An ornamental winding key, silver and of the two-lobed kind, clings to the lacquered steel side of a toy figure and can be turned, moved and taken off with two fingers. It drives nothing. A disc magnet, 6 mm across and 4 thick, is supplied for it; 0.5 mm away from the steel it pulls about 2.8 N, which is enough. The magnet must never come out, even if a glue would fail, and must not scratch the lacquer. For packing, the key shares a box of 39 x 67 x 35 mm inside with the figure's limbs. The mould may have one side core, and 10,000 a year are needed.

The key is moulded in ABS and sprayed silver. Metal would be heavier, and its seat could scratch the lacquer.

The stem, 8.4 mm across, holds the magnet in a 6.1 mm pocket. A thin collar round the pocket's mouth is moulded upright and then rolled down over the magnet. It becomes a lip 0.5 mm thick that reaches 0.6 inward, so plastic both keeps the magnet in and stands between it and the lacquer.

The bow is 30 mm across and 2.2 thick, with two 13.6 mm lobes that give fingers leverage; their 6.6 mm holes are the classic look. It lies flat in the box. The mould parts in the bow's plane, and the side core forms seat, collar and pocket. Behind the magnet it also hollows the stem to 7.8 mm from the seat, so the thickest place doesn't sink.

One hazard stands: a child can swallow the whole key, and two swallowed magnets can pinch the gut between them. The key fits in the 31.7 mm cylinder that toys are tested with, and its magnet's flux index is about 500 kG²mm², where a toy's must be under 50. Pull goes with the square of the flux density, as the index does, so a 6 mm magnet that weak would hold the key with less than 0.3 N instead of 2.8, and a light knock would shed it. A key too big for the cylinder, over 31.7 mm both ways, would stand out more than twice as far as this one and cover over a third of the floor of the box that it shares with the limbs. I see no good cure within the brief, so the figure must not be sold as a children's toy. Whether to sell it as a collector's model for ages 14 and up, with a magnet warning on the pack, is for the lead engineer to decide. In the USA that may not be enough, as the same limit holds there for loose magnets in adults' amusements.

The model, in CadQuery:

```python
"""Key. A collar round the magnet's pocket is rolled down into the lip."""

import math
import cadquery as cq

DRAFT = 1
STAKE_PLAY = 0.1  # across the magnet in its pocket
KEY_MAGNET_D, KEY_MAGNET_H = 6, 4  # about 2.8 N through its lip
LIP_T, LIP_W = 0.5, 0.6  # the lip reaches over the magnet's edge
LOBE_D, LOBE_HOLE_D, LOBE_X, LOBE_Y, KEY_T, KEY_WAIST_R, KEY_EDGE = 13.6, 6.6, 8.3, 8.1, 2.2, 3.5, 0.6
STEM_D, STEM_L, STEM_BLEND = 8.4, 10.2, 0.4
STEM_CORE_D, STEM_CORE_L = 4.4, 7.8


def tan(angle):
    return math.tan(math.radians(angle))


def magnet_pocket(d, h, sunk, lip=0):
    """The room for a magnet that lies so far under the seat, behind a lip of that width."""
    radius = (d + STAKE_PLAY) / 2
    mouth = cq.Workplane("YZ").circle(radius - lip).extrude(sunk)
    return cq.Workplane("YZ").workplane(offset=sunk).circle(radius).extrude(h).union(mouth)


# The bow: two lobes, joined by a web that ends in the round waist
lobe_r = LOBE_D / 2
waist = LOBE_X + math.sqrt((lobe_r + KEY_WAIST_R) ** 2 - LOBE_Y ** 2)
share = lobe_r / (lobe_r + KEY_WAIST_R)
touch_x, touch_y = LOBE_X + (waist - LOBE_X) * share, LOBE_Y * (1 - share)
web_x = LOBE_X - 1 - STEM_D / 4
web_y = LOBE_Y - math.sqrt(lobe_r ** 2 - (LOBE_X - web_x) ** 2)
bow = (
    cq.Workplane("XY", origin=(0, 0, -KEY_T / 2))
    .moveTo(web_x, -web_y)
    .threePointArc((LOBE_X, -LOBE_Y - lobe_r), (touch_x, -touch_y))
    .threePointArc((waist - KEY_WAIST_R, 0), (touch_x, touch_y))
    .threePointArc((LOBE_X, LOBE_Y + lobe_r), (web_x, web_y))
    .close()
    .pushPoints([(LOBE_X, LOBE_Y), (LOBE_X, -LOBE_Y)])
    .circle(LOBE_HOLE_D / 2)
    .extrude(KEY_T)
    .edges("%CIRCLE")
    .fillet(KEY_EDGE)
)

stem_round = STEM_D / 2 - 0.5
stem = (
    cq.Workplane("XY")
    .lineTo(0, STEM_D / 2)
    .lineTo(STEM_L - stem_round, STEM_D / 2)
    .tangentArcPoint((STEM_L, STEM_D / 2 - stem_round), relative=False)
    .lineTo(STEM_L, 0)
    .close()
    .revolve(360, (0, 0, 0), (1, 0, 0))
)

core_profile = (
    cq.Sketch()
    .polygon([
        (0, 0),
        (STEM_CORE_L, 0),
        (STEM_CORE_L, STEM_CORE_D / 2 - STEM_CORE_L * tan(DRAFT)),
        (0, STEM_CORE_D / 2),
        (0, 0),
    ])
    .vertices(cq.selectors.NearestToPointSelector((STEM_CORE_L, STEM_CORE_D / 2, 0)))
    .fillet(STEM_CORE_D / 3)
)
core = cq.Workplane("XY").placeSketch(core_profile).revolve(360, (0, 0, 0), (1, 0, 0))

# The seam between bow and stem lies within this box
seam = cq.selectors.BoxSelector(
    (1, -STEM_D / 2 - 0.5, -KEY_T), (STEM_L + 0.3, STEM_D / 2 + 0.5, KEY_T), boundingbox=True
)
key = (
    bow.union(stem)
    .edges(seam)
    .fillet(STEM_BLEND)
    .cut(core)
    .cut(magnet_pocket(KEY_MAGNET_D, KEY_MAGNET_H, LIP_T, LIP_W))
)

result = key
```
